This contact takes the plus end of an AA cell in a moulded tray and leads the current out through the side wall. It carries 0.55 A running and 1.25 A at starts.

Datum: where the tray's end wall meets the floor, mid-width; y runs along the cell, z up, x toward the exit. The cell's nub is about 5 across, 1.2 long and 7.5 above the floor. The jacket is up to 14.5 across, its underside 0.4 above the floor, and live metal must not touch it. Two plastic studs, 1.4 across, stand at (±4.9, 5.2). The bay is 15.4 wide. Beside the end wall, a 2 mm slit pierces the side wall, whose outer face is at x 9.1.

Outside, one copy enters a 1.6 hole at x 11.8, y 0.15 in a board that lies from z 1.0 to 2.0. The other copy takes a soldered wire. 400,000 a year, one shape for both.

One strip has to touch the cell, hold itself down and reach the outside. Brass C260, 0.3 mm thick, conducts and bends well. Stamped from strip and nickel plated, it also takes solder.

The leaf is 8 mm wide and 11.8 high, so it stands well past the nub on every side. It folds into a foot with two 1.55 holes for the studs, whose heads are then formed by heat. A full foot would lie right under the jacket, so I fork it with a 6.4 mm gap. The metal then stays about 0.6 mm or more from a 14.5 cell.

The tag leaves through the slit. It has a 0.8 mm hole for a wire and a 1.2 mm pin that drops through the board, so one die serves both places. The pin is the narrowest section, 0.36 mm², which gives 3.5 A/mm² at the start.

The part in build123d (millimetres):

```python
"""Plus contact."""

from build123d import *

TIGHT = 0.05
CONTACT_T, CONTACT_BEND_R = 0.3, 0.3
LEAF_W, LEAF_H, FOOT_W, FOOT_FROM, FOOT_TO, CONTACT_CORNER_R = 8.0, 11.8, 13.6, 0.9, 7.2, 0.6
FORK_W, FORK_R = 6.4, 1.2  # the gap in a foot, under the cell
STUD_HOLE_D = 1.55
STUD_AT = (4.9, 5.2)
TAG_X, TAG_LOW, TAG_H, TAG_HOLE_D, TAG_PIN_W, TAG_PIN_LOW = 11.8, 2.2, 2.2, 0.8, 1.2, 0.7
TAG_HOLE_AT = (TAG_X - TAG_HOLE_D / 2, TAG_LOW + TAG_H / 2)


def make_contact():
    """Drawn with its tag on -X; the program's last line mirrors it, which puts the tag on +X. Origin where the leaf's back meets the tray's floor; the foot points to +Y. The tag stands out of the tray, with a hole for a lead and a pin for the board."""
    bend = CONTACT_BEND_R + CONTACT_T
    with BuildPart() as contact:
        with BuildSketch(Plane.YZ):
            with Locations((bend, bend)):
                Circle(bend)
                Circle(CONTACT_BEND_R, mode=Mode.SUBTRACT)
            Rectangle(bend, bend, align=Align.MIN, mode=Mode.INTERSECT)
        extrude(amount=LEAF_W / 2, both=True)
        with BuildSketch(Plane.XZ) as leaf:
            with Locations((0, bend)):
                Rectangle(LEAF_W, LEAF_H - bend, align=(Align.CENTER, Align.MIN))
            fillet(leaf.vertices().group_by(Axis.Y)[-1], CONTACT_CORNER_R)
            end, heel, top = -TAG_X - TAG_PIN_W / 2, -TAG_X + TAG_PIN_W / 2, TAG_LOW + TAG_H
            Polygon((0, TAG_LOW), (0, top), (end, top), (end, TAG_PIN_LOW), (heel, TAG_PIN_LOW), (heel, TAG_LOW), align=None)
            fillet(leaf.vertices().filter_by(lambda corner: corner.X < 0 and bend + TIGHT < corner.Y < LEAF_H / 2), CONTACT_T)
            with Locations((-TAG_HOLE_AT[0], TAG_HOLE_AT[1])):
                Circle(TAG_HOLE_D / 2, mode=Mode.SUBTRACT)
        extrude(amount=-CONTACT_T)
        with BuildSketch() as foot:
            with Locations((0, FOOT_FROM)):
                Rectangle(FOOT_W, FOOT_TO - FOOT_FROM, align=(Align.CENTER, Align.MIN))
            fillet(foot.vertices(), CONTACT_CORNER_R)
            with Locations((0, bend)):
                Rectangle(LEAF_W, FOOT_FROM, align=(Align.CENTER, Align.MIN))
            # The foot is forked, so that no live metal touches the cell's jacket (IEC 60086-5)
            with Locations((0, FOOT_FROM)):
                RectangleRounded(FORK_W, 2 * FOOT_TO, FORK_R, align=(Align.CENTER, Align.MIN), mode=Mode.SUBTRACT)
            fillet(foot.vertices().group_by(Axis.Y)[-1].sort_by_distance((0, FOOT_TO, 0))[:2], CONTACT_CORNER_R)
            with Locations([(side * STUD_AT[0], STUD_AT[1]) for side in (-1, 1)]):
                Circle(STUD_HOLE_D / 2, mode=Mode.SUBTRACT)
        extrude(amount=CONTACT_T)
    return contact.part


result = mirror(make_contact(), Plane.YZ)
```
